Each arm of a drone folds at a hinge. When the arm is open, this part locks the joint and helps the hinge's pin carry the bending; a gloved hand works it without tools.

- Datum: the arm's seat on the body, measured outward along the arm, in mm.
- The joint's halves form a cone split lengthwise, 31.8 across at 40 and 30.4 at 52. The body's half has square ears that end at 38.4. Between them the arm's half has hinge lugs, which stand out to 19.5 from the axis and end at 40.
- The arm's half carries an M30 × 2 outside thread from 53 to 76, then a neck 27.4 across to 88 and a 24 mm tube.
- To fold, everything inboard of 53 must be free.
- The propeller lifts with 40 N at 360.
- Wear and scatter of the cone must not use up the travel.
- Outdoors, with dirt. Our moulds cannot unscrew.
- 80,000 a year.

A nut with a conical mouth does both jobs: turning it inboard wedges the cone's halves together, and its body bridges the joint. It reaches from 43.5 to 84 mm.

At 49 mm the moment is 40 N × 311 mm = 12.4 N m. The section there is 36.8 mm outside and 30.8 mm inside, so even all of it would give a bending stress of only about 5 MPa, low for PA6-GF30.

It is moulded with its ribs and cone. The bore and the M30 × 2 thread are cut on a lathe, since the mould cannot unscrew. The thread is 14.5 mm long, about seven turns.

Backing off 9.5 mm, four and three-quarter turns, frees the hinge. Inboard, 3.5 mm of spare travel remains before its mouth would meet the arm's lugs at 40, as much as the lip at its outer end has before it would meet the end of the arm's thread. With this taper that takes up 0.4 mm of diameter. Moulding scatter of about ±0.1 mm on each of the two mating cones can use 0.2 mm of it, which leaves 0.2 mm for wear. That is why the mouth starts at 43.5: at 42 it would have only 2 mm of travel, or 0.23 mm of diameter, and next to nothing for wear. Fourteen ribs give a glove its grip.

CAD program (CadQuery, mm):

```python
"""Collar. Screws inboard along the arm's root until its mouth wedges on the stub's tongue."""

from math import radians, tan
import cadquery as cq

CONE_X, CONE_END, CONE_D, CONE_TIP_D = 40, 52, 31.8, 30.4
THREAD_D = 30
NECK_D = 27.4
COLLAR_X, COLLAR_END, COLLAR_D, COLLAR_RIBS = 43.5, 84, 36.5, 14  # the mouth keeps 3.5 of travel for the cone's scatter and wear
COLLAR_THREAD_X, COLLAR_THREAD_END = 59.5, 74


def lean(height, angle):
    return height * tan(radians(angle))


def outline(width, length, by=0, corner=0):
    return cq.Sketch().rect(width - 2 * by, length - 2 * by).vertices().fillet(max(corner - by, 0.4))


def turned(profile):
    """Revolves (diameter, place along the axis) points."""
    points = [(s, d / 2) for d, s in profile]
    return cq.Workplane("XZ").polyline(points).close().revolve(360, (0, 0), (1, 0))


def cone_d(x):
    """The cone that the stub's tongue and the arm's root make together, and the collar wedges on."""
    return CONE_D + (CONE_TIP_D - CONE_D) * (x - CONE_X) / (CONE_END - CONE_X)


shoulder, lip = COLLAR_END - 7, COLLAR_END - 2.5
inside = [(NECK_D + 0.6, COLLAR_END), (NECK_D + 0.6, lip - 2), (THREAD_D + 0.4, lip - 2), (THREAD_D + 0.4, COLLAR_THREAD_END),
          (THREAD_D, COLLAR_THREAD_END), (THREAD_D, COLLAR_THREAD_X)]
collar = turned([(cone_d(COLLAR_X) + 1, COLLAR_X), (COLLAR_D + 0.5, COLLAR_X), (COLLAR_D - 0.5, shoulder), (31, COLLAR_END), *inside,
                 (CONE_TIP_D + 0.15, COLLAR_THREAD_X), (cone_d(CONE_END - 3), CONE_END - 3), (cone_d(COLLAR_X + 0.7), COLLAR_X + 0.7)])

rib_length = shoulder - COLLAR_X - 1
rib = (
    cq.Workplane("YZ", origin=(COLLAR_X, COLLAR_D / 2, 0))
    .placeSketch(
        outline(3, 4.6, 0, 0.9),
        outline(3, 4.6, lean(rib_length, 0.7), 0.9).moved(cq.Location(cq.Vector(0, 0, rib_length))),
    )
    .loft(ruled=True)
)
for k in range(COLLAR_RIBS):
    collar = collar.union(rib.rotate((0, 0, 0), (1, 0, 0), 360 * k / COLLAR_RIBS))

result = collar
```
